Two of these close the sides of a steriliser cabinet, 4,000 a year, and come off for service; they must also let out the heat of an insulated vessel at 134 °C and keep fingers away from it. With the middle of the outer face's lower edge as datum, the neighbouring front and rear panels meet it in planes 157 mm to either side, with a gap of 0.8 mm and lips that turn 12 mm into the cabinet; M4 threads wait in the base 142 mm to either side and 13 mm up, 1 mm behind the outer face. The base and a frame under the deck, whose sides both stand that 1 mm behind, are notched for the lips: 6 mm wide, centred on each seam plane, and reaching 13 mm behind the outer face. Above, a deck's underside lies at 729 mm, and its skirt hangs down to 706 mm, 0.5 mm outside the panel's face. The panel carries no load but its own, and gets splashes and ethanol.

To come off quickly, the panel should need few screws. Its top tucks 21 mm up behind the deck's skirt, which holds it there, so two M4 screws near the bottom are enough, through 4.5 mm holes.

I fold it from 1 mm brushed stainless 304: a face 313.2 mm wide and 727 mm high, with a lip along each upright edge that ends 12 mm behind the outer face. The lips stiffen the sheet and match those next door; each stands 0.4 mm short of the seam plane.

Warm air needs a way in below and a way out above. Four groups of thirty slots do that, two low and two high, their middles 474 mm apart in height. A slot is 22 x 3.5 mm, too narrow for a finger, and the low groups together open about 45 cm². Webs of 6 mm or more keep the sheet flat during punching. The panel is symmetrical, so one piece fits both sides.

CAD program (CadQuery, mm):

```python
"""Right side panel, in its place on the cabinet: x points outwards, z up, and the origin is on the floor at the cabinet's middle.

The middle of the outer face's lower edge lies at (230, 0, 70).
"""

import cadquery as cq

WIDTH, FLOOR_Z, DECK_Z = 460, 70, 800
HALF = WIDTH / 2
SKIN = 1
PANEL_TOP = DECK_Z - 3
SEAM_Y, SEAM_GAP, LIP = 157, 0.8, 12
VENT_L, VENT_W, VENT_PITCH, VENT_COUNT = 22, 3.5, (28, 10), (3, 10)
VENT_GROUPS = [(y, z) for y in (-83, 83) for z in (183, 657)]
SIDE_SCREW_Y, SIDE_SCREW_Z = 142, 83


def block(depth, width, radius):
    """A block from the lips' free edges outwards, with its outer upright edges rounded."""
    return (
        cq.Workplane("XY", origin=(HALF - LIP, 0, FLOOR_Z))
        .box(depth, width, PANEL_TOP - FLOOR_Z, centered=(False, True, False))
        .edges("|Z and >X")
        .fillet(radius)
    )


# The left one is the same
panel_width = 2 * SEAM_Y - SEAM_GAP
# The sheet is bent at an inner radius of one thickness
part = block(LIP, panel_width, 2 * SKIN).cut(
    block(LIP - SKIN, panel_width - 2 * SKIN, SKIN)
)

for y, z in VENT_GROUPS:
    vents = (
        cq.Workplane("YZ", origin=(0, y, z))
        .rarray(*VENT_PITCH, *VENT_COUNT)
        .slot2D(VENT_L, VENT_W)
        .extrude(HALF)
    )
    part = part.cut(vents)

screw_holes = (
    cq.Workplane("YZ")
    .pushPoints([(-SIDE_SCREW_Y, SIDE_SCREW_Z), (SIDE_SCREW_Y, SIDE_SCREW_Z)])
    .circle(4.5 / 2)
    .extrude(HALF)
)

result = part.cut(screw_holes)
```
